Rack screws need a thread at each end of a rail, in the end plate that faces the post. Distances are from the plate's front face.

- Plate: steel, 1.2 mm thick, with a round hole. It can be reached from behind before the latch goes in.
- Screw: M5 from the front, 2.8 N·m, about 2.8 kN of pull.
- Post: 1.5 to 3 mm thick. A 9.5 mm square hole lets the post lie on the plate. A 7.1 mm round hole must seat 3.25 mm ahead of it, level with neighbouring pegs.
- The screw's cup washer is 2.5 mm deep and must not bottom on this part with the thinnest post.
- Behind the plate, a spring leg stands 7.7 mm back.
- It must neither turn nor fall out when the screw is absent.
- 100,000 a year, indoors.

This nut passes through the plate and into the post's hole. Its body is 8.2 mm across, which enters the square hole, and it ends in a 45° cone down to 6.8 mm. A 7.1 mm round hole seats on that cone 3.25 mm ahead of the plate, as asked.

The front end stands 3.4 mm proud. On a 1.5 mm post 1.9 mm shows, inside the washer's 2.5.

I press it in from behind. The knurled body goes into an 8.1 mm hole, which stops it turning, and a flange 10 mm across lies on the plate's back. The screw then pulls the flange against the plate: 2,800 N on about 27 mm² is some 105 MPa.

It is cold headed from C10C, pierced, knurled, tapped M5 and zinc plated.

The part in OpenSCAD (millimetres):

```openscad
// Nut. Knurled, and pressed through the end plate from behind.

$fn = 96;

T = 1.2;  // sheet
PEG_TIP = 6.8;
PEG_STEP = 3.4;
THREAD = 5;
NUT_D = 8.2;
NUT_FLANGE = 10;

// From the pegs' tip diameter out to d, at 45 degrees: it leads into a square hole, and seats a round one.
function cone(d) = [
    [PEG_TIP / 2, PEG_STEP],
    [d / 2, PEG_STEP - (d - PEG_TIP) / 2]
];

function nut_profile(bore) = [
    [bore / 2, PEG_STEP],
    each cone(NUT_D),
    [NUT_D / 2, -T],
    [NUT_FLANGE / 2, -T],
    [NUT_FLANGE / 2, -2 * T],
    [bore / 2, -2 * T]
];

profile = nut_profile(THREAD);

rotate_extrude()
    polygon(profile);
```
